Two drives pass through the middle of a robot's wrist reducer, one inside the other. This part is the outer one. It links a spur wheel behind the reducer to a mitre gear ahead of it.

Positions, from the front face of the front bearing, rearward positive:
- Mitre gear: bore 30, from -25 to -3, key 8 x 7 x 20.
- Bearing 6005 (bore 25), 0 to 12, its inner ring 32 across.
- Reducer's input: a 28 mm bore from 14 to 105, turning at another speed.
- Spur wheel: bore 22, from 109 to 136, key 6 x 6 x 25.
- Bearing 6004 (bore 20), 138 to 150.
- The inner drive is a 12 mm shaft right through, carried at the front by a needle bearing 16 across and 10 long.

Worst torque 45 Nm, reversing, at 2,150 rpm. 300 a year.

Everything is pressed on from one end or the other, so the diameters step down from front to rear: 30 for the mitre gear, 25 for the bearing, 24.5 through the reducer, 22 for the wheel, 20 for the last bearing. Only a 3 mm collar of 32 stands higher, between gear and front bearing, and locates both. Inside the reducer 1.75 mm of air remains all round.

The bore is 13, half a millimetre clear of the inner shaft, and opens to 16 at the front for the needle bearing. It is drilled from both ends.

The tight spot is under the wheel's key, where only 1 mm of wall is left. There 45 Nm gives 45,000 / (2 x 230 x 1), about 100 MPa of shear. I therefore use 42CrMo4, hardened and tempered to 38 HRC, and grind the seats afterwards. The same key bears 86 MPa on its flank. A larger wheel bore would ease both, but 22 is given.

The model, in build123d:

```python
"""Hollow shaft. z runs rearward from the wrist's centre; the front face of the front bearing lies at z = 232."""

import math
from typing import NamedTuple
from build123d import *

class Round(NamedTuple):
    """A turned shape along z: where it starts, its steps (diameter, up to z) outside and inside, and the chamfer on their edges."""
    start: float
    outer: list
    inner: list = []
    chamfer: float = 0.5

    @property
    def end(self):
        return self.outer[-1][1]


class Key(NamedTuple):
    """A DIN 6885 A parallel key, and how deep it sits in its shaft."""
    w: float
    h: float
    length: float
    sunk: float


def at(origin, way, x_dir=None):
    """A place whose z axis points along way."""
    return Location(Plane(origin, x_dir=x_dir, z_dir=way))


TIGHT = 0.02
KEY_6 = Key(6, 6, 25, 3.5)
KEY_8 = Key(8, 7, 20, 4)
GEAR_WALL = 370
BEARING = {6004: (20, 42, 12, 27), 6005: (25, 47, 12, 32), 6010: (50, 80, 16, 59), 6204: (20, 47, 14, 28.6), 6210: (50, 90, 20, 62), 6304: (20, 52, 15, 30.4)}  # bore, outside, width, inner ring
SEALS_4_Z = GEAR_WALL + BEARING[6004][2] + 2
SPUR_MODULE = 2
SPUR_TEETH = (22, 50)
SPUR_W = 16
PINION_D, WHEEL_D = (SPUR_MODULE * (teeth + 2) for teeth in SPUR_TEETH)
TEETH_4, TEETH_5 = ((z, z + SPUR_W) for z in (321, 341))
WHEEL_5 = Round(TEETH_5[0], [(WHEEL_D, TEETH_5[1]), (38, GEAR_WALL - 2)], [(22, GEAR_WALL - 2)])
SHAFT_5 = Round(207, [(30 + 2 * TIGHT, 229), (32, 232), (25 + TIGHT / 2, 244), (24.5, WHEEL_5.start), (22 + 2 * TIGHT, GEAR_WALL), (20 + TIGHT / 2, SEALS_4_Z - 2)], [(16, 217), (13, SEALS_4_Z - 2)])
SHAFT_5_KEYS = [(KEY_8, 30, 218), (KEY_6, 22, 355)]
CUT = Mode.SUBTRACT


def flank(shape, inside=False):
    """The (r, z) corners along the outside or the bore of a turned shape, each standing edge chamfered but those of a screw's hole deep inside."""
    steps = (shape.inner or [(0, shape.end)]) if inside else shape.outer
    way, points, z = -1 if inside else 1, [], shape.start
    for k, (d, to) in enumerate(steps):
        rises = [way * (d - steps[j][0]) / 2 * (d > 12 or not inside) if 0 <= j < len(steps) else d for j in (k - 1, k + 1)]
        first, last = (max(min(shape.chamfer, rise), 0) if d else 0 for rise in rises)
        points += [(d / 2 - way * first, z), (d / 2, z + first), (d / 2, to - last), (d / 2 - way * last, to)]
        z = to
    return [p for k, p in enumerate(points) if k == 0 or math.dist(p, points[k - 1]) > 1e-6]


def polygon(points, place=Pos()):
    return Face(Wire.make_polygon(points)).moved(place)


def half_section(shape):
    bore = flank(shape, inside=True)
    return polygon([(r, 0, z) for r, z in flank(shape) + bore[::-1]])


def revolved(corners):
    """What a half section of (radius, height) sweeps about z."""
    return Solid.revolve(polygon([(r, 0, z) for r, z in corners]), 360, Axis.Z)


def drill(*groups):
    """Drills, and taps where the holes have a thread; blind holes end in the drill's point."""
    bores = []
    for holes in groups:
        r, point = holes.drill / 2, holes.drill / 2 / math.tan(math.radians(59))
        mouth = [(holes.d / 2, 0), (holes.d / 2, -holes.thread), (r, -holes.thread)] if holes.thread else [(r, 0)]
        bore = revolved([(0, 0), *mouth, (r, -holes.depth), (0, -holes.depth - point)])
        bores += [place * bore for place in holes.places]
    add(bores, mode=CUT)


def turned(shape, grooves=(), recesses=()):
    """Revolves a turned shape, and cuts its grooves outside and its recesses in the bore."""
    revolve(half_section(shape), Axis.Z)
    for cuts, edge in ((grooves, max(d for d, _ in shape.outer)), (recesses, 0)):
        for d, z0, z1 in cuts:
            revolve(polygon([(d / 2, 0, z0), (edge, 0, z0), (edge, 0, z1), (d / 2, 0, z1)]), Axis.Z, mode=CUT)


def key_floor(key, d, z):
    """Where a key lies in its shaft: on the +x side, along z."""
    return at((d / 2 - key.sunk, 0, z), (1, 0, 0), (0, 0, 1))


def key_outline(key):
    with BuildSketch() as outline:
        SlotOverall(key.length, key.w)
    return outline.sketch.face()


def key_seats(keys, mode=CUT):
    for key, d, z in keys:
        extrude(key_outline(key).moved(key_floor(key, d, z)), key.h, mode=mode)


shape = SHAFT_5
keys = SHAFT_5_KEYS
holes = ()

with BuildPart() as piece:
    turned(shape)
    key_seats(keys)
    drill(*holes)

result = piece.part
```
